- Job: a hand-turned plug that meters the air drawn into two water jets, from shut to open in 300°.
- Datum: its axis, with z = 0 at the pool wall's face and z toward the hand; shut position; mm.
- Seat: the sharp edge of an 8 bore at z = −77.
- Above the seat, a bore of 19.9 at z = −65, where a 15.5 × 2.5 O-ring must keep water out and hold the setting.
- Then a tapped hole, 24 × 3, from z = −50 to −30, with a core of 21.3 at its narrowest. The O-ring goes in through it.
- A cover with a 14 hole and its underside at z = 3. The knob's hub is 11.9 in bore, from z = 7 to 22.
- A kick on the knob: 500 N along the axis.
- Chlorinated water, 30 °C. 2,000 a year.

PVC stands chlorinated water and turns cleanly, and the stresses allow it. A 500 N kick puts 4.4 MPa into the 12 mm stem. The 8 mm seat is a bare edge, so a kick on the shut valve dents it until the thread's play is used up. The thread then takes the load, at under 1 MPa in shear over its 16 mm. So the spindle is turned from 25 mm PVC bar, with nose, groove and thread cut in one clamping to keep them in line.

The nose is a 45° cone that meets the seat's edge at 8 across. With a pitch of 3, the 300° turn lifts it 2.5.

The O-ring sits in a 15.7 groove on a 19.4 land. The bore squeezes it by about 16 %, and that drag holds the setting. Fitted, it is 20.7 across, so it passes the thread's 21.3 core unharmed. A chamfer leads the land into its bore.

The thread starts at z = −46 and has 16 of engagement when shut. Its shoulder at z = −1 still clears the cover by 1.5 when open. The stem is knurled for the pressed-on knob.

CAD program (CadQuery, mm):

```python
"""Air spindle."""

import cadquery as cq

AIR_THREAD = 24
AIR_TOP = -30
AIR_SEAT = -77
AIR_SEAL = -65
AIR_LAND, AIR_GROOVE = 19.4, 15.7  # the O-ring passes clear through the thread
AIR_STEM = 12
AIR_SHOULDER = -1
AIR_TIP = 22

r, bore = AIR_THREAD / 2, AIR_LAND / 2
spindle = (
    cq.Workplane("XZ")
    .polyline([
        (0, AIR_SEAT - 2),
        (2, AIR_SEAT - 2),
        (6, AIR_SEAT + 2),
        (6, AIR_SEAL - 6),
        (bore - 1, AIR_SEAL - 6),
        (bore, AIR_SEAL - 4),
        (bore, AIR_SEAL - 1.7),
        (AIR_GROOVE / 2, AIR_SEAL - 1.7),
        (AIR_GROOVE / 2, AIR_SEAL + 1.7),
        (bore, AIR_SEAL + 1.7),
        (bore, AIR_TOP - 16.4),
        (r, AIR_TOP - 16),
        (r, AIR_SHOULDER),
        (AIR_STEM / 2, AIR_SHOULDER),
        (AIR_STEM / 2, AIR_TIP - 0.5),
        (AIR_STEM / 2 - 0.5, AIR_TIP),
        (0, AIR_TIP),
    ])
    .close()
    .revolve(360, (0, 0, 0), (0, 1, 0))
)

result = spindle
```
